A drone's processor gives off 1 W inside a closed plastic belly. Design the part that takes this heat from a soft thermal pad and gives it to the air.

Datum: the top of two plastic ribs across the belly, 20.3 mm apart. Each carries two upright pegs, 1.2 mm in diameter and 9 mm apart, placed evenly about the centre line.

The chip is 8 x 8 mm and faces down, 1.45 mm above the datum, centred 10 mm from the front rib. The pad between chip and part is 1.2 mm thick and works best squeezed to about 0.85 mm.

Below the ribs, the belly has air slots over an area 20.4 mm wide and 32 mm long, from 4 mm ahead of the front rib to 7.7 mm behind the rear one. The part can be seen through them and should not glint. Every gram counts. Yearly volume 500,000.

The chip leaves 1.45 mm and the pad wants 0.85, so the plate is 0.6 mm thick.

Aluminium carries the heat sideways at little weight. From the pad out to the plate's edge, 1 W costs at most ln(13.6/4.5)/(2π x 138 x 0.0006) = about 2 K. Most of the temperature rise is therefore from plate to air, and area matters more than thickness. At 19.8 x 29.2 mm the plate covers most of the slotted area, about 5.8 cm² a face, and weighs about 0.9 g. The hardest case is on the ground, switched on with the rotors still: at about 10 W/m²K, the 11.6 cm² of both faces give off 1 W only at 1/(10 x 0.00116) = about 86 K above the air, less whatever leaves through the circuit board. The plate alone can't be relied on there, so on the ground the drone must switch itself off before the chip passes its limit. The final chip temperature has to be tested both standing in still air and in flight.

A flat part in this number is stamped, pierced and blanked in one stroke of a compound die. Tumbling takes off the burrs, and black paint keeps it dark behind the slots.

Four 1.4 mm holes drop over the pegs with 0.2 mm to spare, and the pegs are then heat-staked. The corners are rounded to 1.5 mm.

The part in CadQuery (millimetres):

```python
"""Heat spreader: its underside, which lies on the ribs, is at z = 0, its front points to -y, and its centre, 11 mm behind the front rib, is the origin.

SPREADER_Y and BEARER_Y count from a point 24 mm behind the front rib.
"""

import cadquery as cq

SPREADER_T = 0.6
SPREADER_HALF = 9.9
SPREADER_Y = (-27.6, 1.6)
BEARER_Y = (-24, -3.7)
PEG_X = 4.5
PEG_D = 1.2
SPREADER_AT = (0, sum(SPREADER_Y) / 2)
SPREADER = (2 * SPREADER_HALF, SPREADER_Y[1] - SPREADER_Y[0])
SPREADER_ROUND, SPREADER_HOLE = 1.5, PEG_D + 0.2
SPREADER_HOLES = [(side * PEG_X, y - SPREADER_AT[1]) for y in BEARER_Y for side in (1, -1)]

plate = (
    cq.Workplane("XY")
    .rect(*SPREADER)
    .extrude(SPREADER_T)
    .edges("|Z")
    .fillet(SPREADER_ROUND)
)

result = plate.cut(
    cq.Workplane("XY")
    .pushPoints(SPREADER_HOLES)
    .circle(SPREADER_HOLE / 2)
    .extrude(SPREADER_T)
)
```
